At the undriven end of a linear actuator, 2,000 a year, a block must support the ball screw while letting it grow with heat. Taking x from the screw's axis, y inward from the block's outer face and z from the machine's surface, it stands on ledges at z 11 between walls at x ±34.5 (M5 from below at x ±30, y 6 and 18; 4 mm dowels at x ±25, y 12), holds a 26 x 8 mm bearing at z 52, y 4 to 12, kept on the screw by a circlip outside it, and lets a 16 mm screw through. A glued buffer tube, 26 mm outside and 18 mm inside, meets its inner face at 2.9 kN; side covers join at x ±39.5 (M3, y 12, z 65.4; their ribs reach in to x ±36.5 from z 50.2 to 62.3, their lips to x ±24.5 from z 69 up), an end plate at the outer face (M4, x ±28, z 33 and 55), and a 0.15 mm steel strip comes over the top at z 72.7 and is clamped down the outer face (M3, x ±17, z 66.5).

The bearing must line up with the other end of the screw, so I mill the block from 6061-T6 bar and cut the bore and the foot in one set-up. The bore is H7, placed within 0.03 mm of the foot and its dowel hole.

The bore is 14 mm deep for an 8 mm bearing. That leaves 4 mm free outside it and 2 mm behind it, and a warm screw some 550 mm long moves it only about 0.2 mm outward for 30 K. No shoulder or cover clamps the outer ring.

Behind the bore, an 18 mm passage clears the screw. A recess 26.2 mm wide and 1.5 mm deep centres the buffer, and 8.5 mm of solid metal between the recess and the bore backs it against the 2.9 kN.

The top outer edge has a 1 mm radius, so the strip turns down without a crease. One dowel hole is a slot, which frees the spacing of the pair.

The part in CadQuery (millimetres):

```python
"""Support block.

x and z are the brief's; y is 0 in the middle of the block and runs outward, so that the outer face lies at y 12.
"""

import cadquery as cq

BODY_H = 73
AXIS_Z = 52  # height of the ball screw
PITCH = {2: 0.4, 3: 0.5, 4: 0.7, 5: 0.8, 6: 1}
M3_SHORT = 6
M3_DEEP = 7
M4_DEEP = 8.5
M5_SHORT = 12
DOWEL_D = 4
DOWEL_DEEP = 9
REAM_STOCK = 0.2
DOWEL_SLOT_L = 5
LEAD_IN = 0.5
LEDGE_Z = 11
WALL_X = 34.5
TONGUE_X = 39.5
LIP_Z = 69
RIB_Z = (50.2, 62.3)
LAND_Z = BODY_H - 0.3  # the strip lies here
TAB_W = 47
TAB_Z = 62.5
TAB_R = 1
CLAMP_H = 8
CLAMP_X = 17
CLAMP_HOLES = [(x, TAB_Z + CLAMP_H / 2) for x in (-CLAMP_X, CLAMP_X)]
FLOAT_D = 26
BLOCK_L = 24
BLOCK_PLAY = 0.4
BLOCK_FOOT_SCREWS = [(x, y) for x in (-30, 30) for y in (-6, 6)]
BLOCK_FOOT_DOWELS = [(25, 0), (-25, 0)]
BLOCK_FACE_SCREWS = [(x, z) for x in (-28, 28) for z in (33, 55)]
BLOCK_SIDE_Z = 65.4
FLOAT_DEEP = 14
PASSAGE_D = 18  # round the screw
BUFFER_SEAT_D = 26.2
BUFFER_SUNK = 1.5


def facing(origin, x_dir, out):
    """A workplane on a face whose normal is out."""
    return cq.Workplane(cq.Plane(origin=origin, xDir=x_dir, normal=out))


def mirrored(half):
    """The left half of an outline, from its right half."""
    return [(-u, v) for u, v in reversed(half)]


def tapped(body, face, places, size, deep):
    """Blind tapped holes, drilled three pitches deeper than the thread."""
    return (
        body.copyWorkplane(face)
        .pushPoints(places)
        .hole(size, deep)
        .pushPoints(places)
        .hole(size - PITCH[size], deep + 3 * PITCH[size])
    )


def reamed(body, face, places, d, deep):
    """Blind dowel holes, drilled a little smaller and deeper."""
    return (
        body.copyWorkplane(face)
        .pushPoints(places)
        .hole(d, deep)
        .pushPoints(places)
        .hole(round(d) - REAM_STOCK, deep + 1)
    )


def bored(body, face, place, d, deep):
    """A seat with its lead-in chamfer."""
    return body.copyWorkplane(face).pushPoints([place]).cskHole(d, d + 2 * LEAD_IN, 90, deep)


def block_corners():
    """The block's section: an ear for each side cover, and a tongue between the covers' lips that carries the strip."""
    foot, tongue = WALL_X - BLOCK_PLAY, TAB_W / 2 + 0.3
    step, shoulder = RIB_Z[1] + 0.2, LIP_Z - 0.7
    half = [(foot, LEDGE_Z), (foot, step), (TONGUE_X, step), (TONGUE_X, shoulder), (tongue, shoulder), (tongue, LAND_Z)]
    return half + mirrored(half)


def end_block():
    """The block's section at full length, with the holes in its foot and sides; the outer face looks to +y."""
    block = (
        cq.Workplane("XZ")
        .polyline(block_corners())
        .close()
        .extrude(BLOCK_L / 2, both=True)
    )
    # the ears' outer corners, then the inner corners under and over the ears
    block = block.edges("|Y and (>X or <X)").fillet(1)
    inner = cq.selectors.BoxSelector((-WALL_X, -1, RIB_Z[1]), (WALL_X, 1, LIP_Z))
    block = block.edges("|Y").edges(inner).fillet(3.2)

    foot = facing((0, 0, LEDGE_Z), (1, 0, 0), (0, 0, -1))
    block = tapped(block, foot, BLOCK_FOOT_SCREWS, 5, M5_SHORT)
    block = reamed(block, foot, [BLOCK_FOOT_DOWELS[0]], DOWEL_D, DOWEL_DEEP)
    block = block.cut(
        cq.Workplane("XY", origin=(*BLOCK_FOOT_DOWELS[1], LEDGE_Z))
        .slot2D(DOWEL_SLOT_L, DOWEL_D)
        .extrude(DOWEL_DEEP)
    )
    for side in (1, -1):
        ear = facing((side * TONGUE_X, 0, 0), (0, side, 0), (side, 0, 0))
        block = tapped(block, ear, [(0, BLOCK_SIDE_Z)], 3, M3_DEEP)
    return block


outer = facing((0, BLOCK_L / 2, 0), (-1, 0, 0), (0, 1, 0))
inner = facing((0, -BLOCK_L / 2, 0), (1, 0, 0), (0, -1, 0))

block = end_block().faces(">Y").edges(">Z").fillet(TAB_R)
block = tapped(block, outer, CLAMP_HOLES, 3, M3_SHORT)
block = bored(block, outer, (0, AXIS_Z), FLOAT_D, FLOAT_DEEP)
block = (
    block.copyWorkplane(inner)
    .pushPoints([(0, AXIS_Z)])
    .cboreHole(PASSAGE_D, BUFFER_SEAT_D, BUFFER_SUNK)
)
block = tapped(block, outer, BLOCK_FACE_SCREWS, 4, M4_DEEP)

result = block
```
